- Insulates the copper in one slot of a 400 V alternator's stator from the steel core.
- The core is a stack of 0.5 mm sheets, 420 mm long, with 48 slots. A slot is 12 mm wide and reaches from 178 to 216 mm radius; its bottom corners have 1 mm radius. It opens to the bore by a gap of 4 mm.
- 100 round wires of 1.6 mm are laid in by hand through that gap. A wedge 2 mm thick then closes the slot from inside, at 178 to 180 mm radius.
- Beyond the core the wires run straight for 6 mm before they spread.
- Test voltage to the core: 2 × 400 + 1,000 = 1,800 V.
- Winding temperature class H, 180 °C; the whole is soaked in varnish.
- 38,400 a year.

Wires rub along the sharp edges of stacked sheet while they are laid in, so the slot needs a lining that is tough as well as insulating. Aramid paper is both, stands 180 °C and takes up the varnish.

I choose 0.3 mm. The 1,800 V test then stresses it with 6 kV/mm, which this paper bears easily. It takes only 0.6 of the slot's 12 mm. Inside, 11.4 × 35.7 mm stay free for 201 mm² of copper, so the slot is half full and can still be wound by hand.

The liner is a trough, 12 mm wide and 38 mm deep. Its outer corners have the slot's own 1 mm radius, so it lies flat against the steel. Both sides run up to the slot's shoulders, and the wedge slides in between them.

At 430 mm long it stands out 5 mm at each end, which keeps the wires off the core's edges and ends before they spread. The strip is cut flat and creased hot over a form, so that it keeps its shape.

The model, in CadQuery:

```python
"""Slot liner."""

import cadquery as cq

STACK_X = (-740, -320)
SLOT_W = 12
SLOT_R = (178, 216)
LINER_T = 0.3
LINER_CUFF = 5
SLOT_CORNER = 1

low, high = SLOT_R
length = STACK_X[1] - STACK_X[0] + 2 * LINER_CUFF
start = cq.Workplane("XY", origin=(STACK_X[0] - LINER_CUFF, 0, low))

inside = (
    start.box(length, SLOT_W - 2 * LINER_T, high - low - LINER_T, centered=(False, True, False))
    .edges("|X and >Z")
    .fillet(SLOT_CORNER - LINER_T)
)
liner = (
    start.box(length, SLOT_W, high - low, centered=(False, True, False))
    .edges("|X and >Z")
    .fillet(SLOT_CORNER)
    .cut(inside)
)

result = liner
```
